- The rotating shell of a flooded outer-rotor motor, between magnets, shaft and propeller.
- Datum: the axis, z forward from the propeller's plane.
- The magnet ring is 33.94 mm outside and sits from z = −7 to 13.
- A 6 mm shaft, 6.04 mm at its seat, is pressed into the aft end. A bush flange, 12 mm across with a 6.6 mm opening in its face, faces aft at z = −10 and takes the thrust.
- The propeller's cup has a bore of 36.3 mm with its floor at z = −15. Two M3 screws hold it, 10 mm from the axis, and reach 4.5 mm into this part.
- The cup has four 5 mm flushing holes at 10.5 mm radius, 60 degrees to either side of the screws.
- 60 N thrust, 0.7 N m peak, 3,600 rpm, in sandy salt water.
- 120 a year.

The air gap is even only if magnets and shaft share one axis. The bell is therefore turned from 316 bar, with outside, magnet seat and shaft bore cut in one chucking.

The outside is 36 mm, to slide into the cup. A 34 mm bore leaves a 1 mm wall round the magnets and a thin film for adhesive. A 1 mm step stops the magnet ring at z = −7.

The floor is 4.9 mm thick, enough for the screws' 4.5 mm of thread. Its face lies 0.1 mm from the bush flange and runs on it: 60 N over 79 mm² is 0.8 MPa. Bare stainless can run there, so no coating can wear off.

Four 4.5 mm holes line up with the cup's and let water through to cool the winding and carry out grit.

The model, in CadQuery:

```python
"""Rotor bell. Along its own z, open end up. Its floor takes the thrust ahead, against a bush's flange"""

from math import cos, radians, sin
import cadquery as cq

SIDES = (-1, 1)  # the propeller's two screws lie on x, either side of the axis
MAGNET_D = 34
MOTOR_AFT = -7
MOTOR_FORE = 13
BELL_D, BELL_FLOOR, BELL_AFT = 36, -10.1, -15
FLUSH_D, FLUSH_R, FLUSH_TURNS = 4.5, 10.5, (60, 120, 240, 300)  # holes through bell and propeller, between the screws: the wash drives water through the motor's gap
SHAFT_D = 6
PROP_SCREW_X = 10


def turned(points):
    """A solid of revolution from (radius, length) points."""
    return cq.Workplane("XZ").polyline(points).close().revolve(360, (0, 0, 0), (0, 1, 0))


FLUSH_HOLES = [(FLUSH_R * cos(radians(a)), FLUSH_R * sin(radians(a))) for a in FLUSH_TURNS]
BELL_STEP = 1  # the magnet ring stops on it

r, bore = BELL_D / 2, MAGNET_D / 2
bell = (
    turned([(SHAFT_D / 2, BELL_AFT + 0.4), (SHAFT_D / 2 + 0.4, BELL_AFT), (r - 0.5, BELL_AFT), (r, BELL_AFT + 0.5), (r, MOTOR_FORE), (bore + 0.3, MOTOR_FORE), (bore, MOTOR_FORE - 0.3), (bore, MOTOR_AFT),
            (bore - BELL_STEP, MOTOR_AFT), (bore - BELL_STEP, BELL_FLOOR), (SHAFT_D / 2, BELL_FLOOR)])
    .copyWorkplane(cq.Workplane("XY", origin=(0, 0, BELL_FLOOR)))
    .pushPoints([(s * PROP_SCREW_X, 0) for s in SIDES])
    .hole(3, 10)  # M3
    .pushPoints(FLUSH_HOLES)
    .hole(FLUSH_D, 10)
)

result = bell
```
